This is the top and pallet-side wall of a vehicle's low end housing, 24 a year. Datum: end face y = 0, deck underside z = 0, middle x = 0.

It is welded into a band of sheet with inner faces at y = 2 and x = ±598, inside corner radius 88, upper edge at z = 200 along the end. Guide posts inside reach z = 235 between y = 219 and 294. A pallet guide's back stands at y = 302, on 24 mm spacers that pass through at x = ±120 and ±490, z = 153 and 221; the housing must not touch them.

Below, ten 60.3 mm rollers at z = 84.85, pitch 120.65, run through to chains behind the wall. Gaps there: 5 mm at most. A plate at y = 301 shuts off the chains below the rollers' axes, and reaches z = 95 between the rollers. Beside the wall, side beams stand at x = ±592 to ±596, up to z = 85. Two 22 mm stop buttons with 40 mm heads must face a standing person. Fitters need a wide way to the chains, about 870, from the end; a screwed cover 910 wide shuts it.

One sheet of 2 mm DC01 with two bends makes slope, top and wall, so the only seams are those to the band. For 24 a year it is laser cut, brushed and bent, then welded in, dressed and coated.

It rises from the band's edge at 15°, which turns the buttons towards the person, and levels off at z = 245. That leaves 8 mm over the posts. The wall stands at y = 300, 2 mm from the guide. Eight 32 mm holes give each 24 mm spacer 4 mm all round, so the guide's load stays off the sheet.

The wall reaches down to the rollers' axis height, with 68 mm scallops around them. The gap is 3.85 mm, too small for a finger. From z = 88 up this lower part is 1190 wide, which leaves 3 mm to the band at each side and 3 mm over the side beams. Only its foot is 1180 wide, to stand clear between the beams; at that width all the way up, 8 mm would be open to the band from z = 95 to 120, 3 mm over the limit.

On the slope I cut an opening 870 wide through the lower edge, which joins the way in from the end. The buttons' 22.3 mm holes lie outside it, at x = ±500. The slope's outer corners are cut as ellipses, to fit the band's round ones.

The model, in CadQuery:

```python
"""Hood roof."""

import math
import cadquery as cq

SKIN = 2
EDGE_BREAK = 0.3  # cut edges that a hand meets are broken so far; blanks too large or heavy for the tumbler are brushed
NEAR = -950  # face of the low end
DECK_W = 1200
CORNER_R = 90
DECK_Z = 540
CONVEY_Z = 655
CHAIN_PITCH, SPROCKET_TEETH, CHAIN_LINKS = 12.7, 15, 34  # ISO 606 08B-1
ROLLERS = 10
ROLLER_D = 60.3
ROLLER_PITCH = (CHAIN_LINKS - SPROCKET_TEETH) / 2 * CHAIN_PITCH
ROLLER_Z = CONVEY_Z - ROLLER_D / 2
ROLLER_X = [(k - (ROLLERS - 1) / 2) * ROLLER_PITCH for k in range(ROLLERS)]
AXLE_H = ROLLER_Z - DECK_Z
COMB_NOTCH = 68
DECK_L = 1300  # between the housings
HOOD_DEPTH, HOOD_EAVE, HOOD_H, SLOPE = -DECK_L / 2 - NEAR, 200, 245, math.radians(15)
APRON_Z, GUARD_W = 120, 1180  # lower edge of the walls that face the pallet; width of the chain guard's foot, between the side beams
GUARD_WING = (1190, 88)  # width of the guard over the side beams, and the height at which it starts
HOOD_COVER_W = 910
BUTTON_X, BUTTON_Y, BUTTON_HOLE = 500, 72, 22.3
GUIDE_Z = 187
GUIDE_POST_X = (-490, -120, 120, 490)
GUIDE_SCREW_Z = (-34, 34)
GUIDE_SCREWS = [(x, z) for x in GUIDE_POST_X for z in GUIDE_SCREW_Z]
GUIDE_WAY_D = 32
COVER_LAP = 20
BOTH = (-1, 1)

HOOD_SLOPE = cq.Plane(origin=(0, SKIN, HOOD_EAVE), xDir=(1, 0, 0), normal=(0, -math.sin(SLOPE), math.cos(SLOPE)))
HOOD_PROFILE = [(SKIN, HOOD_EAVE), (SKIN + (HOOD_H - HOOD_EAVE) / math.tan(SLOPE), HOOD_H), (HOOD_DEPTH, HOOD_H)]


def across(edge):
    """Whether an edge runs through the thickness of the sheet."""
    return abs(edge.Length() - SKIN) < 0.001


def is_rim(face):
    """Whether a face is a cut edge of the sheet."""
    edges = face.Edges()
    return any(across(e) for e in edges) and 2 * face.Area() < SKIN * sum(e.Length() for e in edges)


# The folded sheet inside the band: slope, top and the wall that faces the pallet
eave, ridge, corner = HOOD_PROFILE
inner_eave = (eave[0] + SKIN * math.sin(SLOPE), eave[1] - SKIN * math.cos(SLOPE))
inner_ridge = (ridge[0] + SKIN * math.tan(SLOPE / 2), HOOD_H - SKIN)
inner_corner = (HOOD_DEPTH - SKIN, HOOD_H - SKIN)
roof = (
    cq.Workplane("YZ", origin=(-(DECK_W / 2 - SKIN), 0, 0))
    .polyline([
        (HOOD_DEPTH, APRON_Z), corner, ridge, eave,
        inner_eave, inner_ridge, inner_corner, (HOOD_DEPTH - SKIN, APRON_Z),
    ])
    .close()
    .extrude(DECK_W - 2 * SKIN)
)
for (y, z), r in [(inner_corner, SKIN), (corner, 2 * SKIN), (inner_ridge, SKIN), (ridge, 2 * SKIN)]:
    roof = roof.edges(cq.selectors.NearestToPointSelector((0, y, z))).fillet(r)

# reaches down between the rollers and keeps fingers from the chains
wing_w, wing_z = GUARD_WING
guard = (
    cq.Workplane("XZ", origin=(0, HOOD_DEPTH, 0))
    .moveTo(0, (AXLE_H + APRON_Z) / 2)
    .rect(GUARD_W, APRON_Z - AXLE_H)
    .extrude(SKIN)
    .moveTo(0, (wing_z + APRON_Z) / 2)
    .rect(wing_w, APRON_Z - wing_z)
    .extrude(SKIN)
    .pushPoints([(x, AXLE_H) for x in ROLLER_X])
    .circle(COMB_NOTCH / 2)
    .cutBlind(SKIN)
)
roof = roof.union(guard)

# round corners, as they lie on the slope
radius = CORNER_R - SKIN
reach = radius / math.cos(SLOPE)
below = cq.Workplane(HOOD_SLOPE).workplane(offset=-2 * SKIN)
rounds = (
    below.pushPoints([(side * (DECK_W - CORNER_R) / 2, (reach - 1) / 2) for side in BOTH])
    .rect(CORNER_R, reach + 1)
    .extrude(4 * SKIN)
    .cut(
        below.pushPoints([(side * (DECK_W / 2 - CORNER_R), reach) for side in BOTH])
        .ellipse(radius, reach)
        .extrude(4 * SKIN)
    )
)
roof = roof.cut(rounds)

# way to the chains, open at the slope's lower edge
half, slope = HOOD_COVER_W / 2 - COVER_LAP, math.dist(*HOOD_PROFILE[:2])
way = (
    cq.Workplane(HOOD_SLOPE)
    .center(0, slope / 2 - COVER_LAP)
    .rect(2 * half, slope)
    .extrude(-SKIN)
    .edges(cq.selectors.ParallelDirSelector(HOOD_SLOPE.zDir))
    .fillet(10)
)
roof = roof.cut(way)

# the outline is broken on both faces of the sheet, the round holes stay as they are cut
roof = roof.faces().filter(is_rim).edges().filter(lambda e: not across(e)).chamfer(EDGE_BREAK)

buttons = (
    cq.Workplane(HOOD_SLOPE)
    .pushPoints([(side * BUTTON_X, BUTTON_Y) for side in BOTH])
    .circle(BUTTON_HOLE / 2)
    .extrude(-2 * SKIN)
)
guide_ways = (
    cq.Workplane("XZ", origin=(0, HOOD_DEPTH, GUIDE_Z))
    .pushPoints(GUIDE_SCREWS)
    .circle(GUIDE_WAY_D / 2)
    .extrude(SKIN)
)

result = roof.cut(buttons).cut(guide_ways)
```
